Please design the front end of a frame-80 servo motor: it bolts to the machine and carries the drive-end bearing. Datum: mounting face, depths measured behind it.

Machine side: 80 mm square, pilot 70 h7 standing 3 mm proud, four M5 screws on a 90 mm circle. A 28 × 4 mm lip seal sits in the pilot round a 20 mm shaft.

Motor side: the housing's end lies at 10 mm. It has a 75 mm bore, sealed with 1.5 mm O-ring cord, and four lobes 51 wide. Four M4 screws pass at (35.5, −21), seen from the machine, and its quarter turns; their heads, 7 across and 4 high, must stay below the mounting face.

The bearing, 47 across, lies from 3.5 to 17.5 mm. Its outer ring slides, pushed back with 126 N by a wave washer in the 1.5 mm before it. Potted windings begin at 18 mm.

Radial load on the bearing is 523 N, torque 7.1 N m. 50,000 a year.

At 50,000 a year a die casting in A380 pays, with the fits turned and the holes drilled afterwards. The flange is 8 mm thick. Notches 8 mm wide and 4.5 deep sink the M4 heads half a millimetre below the face, and a 2 mm neck takes up the housing's outline.

The bearing boss is 53 mm outside and ends at 16 mm, 2 mm short of the potting. It covers 12.5 of the bearing's 14 mm. Its seat is 47.02 mm, so that the outer ring can slide, and its floor at 2 mm leaves the washer its 1.5 mm.

Solid metal between boss and spigot would be heavy and porous, so I core it out and leave eight ribs of 2.4 mm. From there to the pilot's end face 5 mm of metal remains. The spigot is 74.96 across, with a groove 1.2 deep from the bore that squeezes the cord by 20%. The seal's seat is 4.2 deep; only a 0.8 mm lip parts it from the bearing, which is enough to stop a seal.

The part in CadQuery (millimetres):

```python
"""Front bracket. Origin: the middle of the mounting face; z points toward the machine, so depths behind the face are negative."""

import math
import cadquery as cq

FRAME = 80
LOBE, LOBE_R = 51, 3
FLUTE_D, FLUTE_BLEND = 79.8, 5
HOUSING_Z, HOUSING_L = 25, 92
NECK_H, FLANGE_H, FLANGE_R, FLANGE_EDGE = 2, 8, 5, 0.4
FACE_Z = HOUSING_Z + HOUSING_L + NECK_H + FLANGE_H
LEAD_IN = 0.5
SLIP = 0.04  # comes off the spigot's diameter
CAST_DRAFT = 1.5
CORE_DRAFT = 3
M4_CLEAR = 4.5
PILOT_D, PILOT_H = 70, 3
MOUNT_PCD, MOUNT_D = 90, 6
TIE_X, TIE_Y = 35.5, -21
NOTCH_W, NOTCH_DEEP = 8, 4.5
FRONT_BORE = 75
GROOVE_W = 2.1
GROOVE_DEEP = 1.2
FRONT_BEARING, FRONT_BEARING_Z = (20, 47, 14, 28.6), 109.5
FRONT_SEAT_D = FRONT_BEARING[1] + 0.02  # G7: the outer ring slides
WAVE_GAP = 1.5
SEAL_D = 28
SEAL_DEEP = 4.2
FRONT_SPIGOT_L, FRONT_BOSS_D, FRONT_POCKET_D, FRONT_POCKET_Z, SHAFT_HOLE = 5, 53, 67.5, -2, 23
FRONT_BOSS_Z = -16
RIB_T, FRONT_RIBS, CAST_R = 2.4, 8, 1
LOBE_CORE_D, LOBE_CORE_Z = 5, -2.5


def polar(radius, angle):
    return radius * math.cos(math.radians(angle)), radius * math.sin(math.radians(angle))


def rise(run, angle):
    return run * math.tan(math.radians(angle))


def quarters(x, y):
    """The same place at each quarter turn."""
    return [(x, y), (-y, x), (-x, -y), (y, -x)]


TIES = quarters(TIE_X, TIE_Y)
MOUNTS = quarters(*polar(MOUNT_PCD / 2, 45))


def outline():
    """The section that the housing and the neck share: four lobes, and flutes that clear the mounting screws."""
    inside = FRAME / 2 - 1
    return (
        cq.Sketch()
        .rect(FRAME, LOBE)
        .rect(LOBE, FRAME)
        .circle(FLUTE_D / 2)
        .clean()
        .reset()
        .vertices(cq.selectors.BoxSelector((-inside, -inside, -1), (inside, inside, 1)))
        .fillet(FLUTE_BLEND)
        .reset()
        .vertices(">X or <X or >Y or <Y")
        .fillet(LOBE_R)
        .reset()
    )


def half_section(*points):
    """A closed profile of (radius, z) to revolve about the axis."""
    return cq.Workplane("XZ").polyline(points).close()


def keyhole(x, y, width, length):
    """A round end at (x, y), running out along +x."""
    return (
        cq.Workplane("XY")
        .moveTo(x + length, y - width / 2)
        .lineTo(x, y - width / 2)
        .threePointArc((x - width / 2, y), (x, y + width / 2))
        .lineTo(x + length, y + width / 2)
        .close()
    )


def spigot(bore, root, end):
    """A bracket's spigot from its shoulder to its end, with the O-ring's groove and a lead-in, as (radius, z)."""
    r, way = (bore - SLIP) / 2, math.copysign(1, end - root)
    near, far = ((root + end) / 2 + side * way * GROOVE_W / 2 for side in (-1, 1))
    floor = bore / 2 - GROOVE_DEEP
    return [(r, root), (r, near), (floor, near), (floor, far), (r, far), (r, end - way * LEAD_IN), (r - LEAD_IN, end)]


NECK_Z = -FLANGE_H - NECK_H
FRONT_END = NECK_Z - FRONT_SPIGOT_L
FRONT_FLOOR = FRONT_BEARING_Z - FACE_Z + FRONT_BEARING[2] + WAVE_GAP
SEAL_FLOOR = PILOT_H - SEAL_DEEP


def front_pockets():
    """The cored pockets between bearing boss, ribs and spigot, and one in each lobe's corner that has no screw."""
    sketch = (
        cq.Sketch()
        .circle(FRONT_POCKET_D / 2)
        .circle(FRONT_BOSS_D / 2 + rise(FRONT_END - FRONT_BOSS_Z, CORE_DRAFT), mode="s")
        .parray(FRONT_POCKET_D / 2, 0, 360, FRONT_RIBS)
        .rect(FRONT_POCKET_D / 2, RIB_T, mode="s")
        .reset()
        .vertices()
        .fillet(2 * CAST_R)
        .reset()
    )
    pockets = (
        cq.Workplane("XY", origin=(0, 0, FRONT_END))
        .placeSketch(sketch)
        .extrude(FRONT_POCKET_Z - FRONT_END, taper=CORE_DRAFT)
        .faces(">Z")
        .edges()
        .fillet(CAST_R)
    )
    lobe_cores = (
        cq.Workplane("XY", origin=(0, 0, NECK_Z - 1))
        .pushPoints(quarters(TIE_X, -TIE_Y))
        .circle(LOBE_CORE_D / 2)
        .extrude(LOBE_CORE_Z - NECK_Z + 1, taper=CAST_DRAFT)
        .faces(">Z")
        .edges()
        .fillet(CAST_R)
    )
    return pockets.union(lobe_cores)


seat, seal, boss = FRONT_SEAT_D / 2, SEAL_D / 2, FRONT_BOSS_D / 2

flange = (
    cq.Workplane("XY", origin=(0, 0, -FLANGE_H))
    .placeSketch(cq.Sketch().rect(FRAME, FRAME).vertices().fillet(FLANGE_R).reset())
    .extrude(FLANGE_H, taper=CAST_DRAFT)
    .faces(">Z")
    .edges()
    .chamfer(FLANGE_EDGE)
)
neck = cq.Workplane("XY", origin=(0, 0, -FLANGE_H)).placeSketch(outline()).extrude(-NECK_H, taper=CAST_DRAFT)
pilot = half_section(
    (0, 0), (PILOT_D / 2, 0), (PILOT_D / 2, PILOT_H - LEAD_IN), (PILOT_D / 2 - LEAD_IN, PILOT_H), (0, PILOT_H)
).revolve()
front = half_section(
    (0, NECK_Z),
    *spigot(FRONT_BORE, NECK_Z, FRONT_END),
    (boss + rise(FRONT_END - FRONT_BOSS_Z, CORE_DRAFT), FRONT_END),
    (boss, FRONT_BOSS_Z),
    (0, FRONT_BOSS_Z),
).revolve()
bore = half_section(
    (0, FRONT_BOSS_Z),
    (seat + LEAD_IN, FRONT_BOSS_Z),
    (seat, FRONT_BOSS_Z + LEAD_IN),
    (seat, FRONT_FLOOR),
    (SHAFT_HOLE / 2, FRONT_FLOOR),
    (SHAFT_HOLE / 2, SEAL_FLOOR),
    (seal, SEAL_FLOOR),
    (seal, PILOT_H - LEAD_IN),
    (seal + LEAD_IN, PILOT_H),
    (0, PILOT_H),
).revolve()

bracket = flange.union(neck).union(pilot).union(front).cut(front_pockets()).cut(bore)

notch = keyhole(TIE_X, TIE_Y, NOTCH_W, NOTCH_W).extrude(-NOTCH_DEEP, taper=CORE_DRAFT)
for k in range(4):
    bracket = bracket.cut(notch.rotate((0, 0, 0), (0, 0, 1), 90 * k))

result = (
    bracket.copyWorkplane(cq.Workplane("XY", origin=(0, 0, PILOT_H)))
    .pushPoints(TIES)
    .hole(M4_CLEAR)
    .pushPoints(MOUNTS)
    .hole(MOUNT_D)
)
```
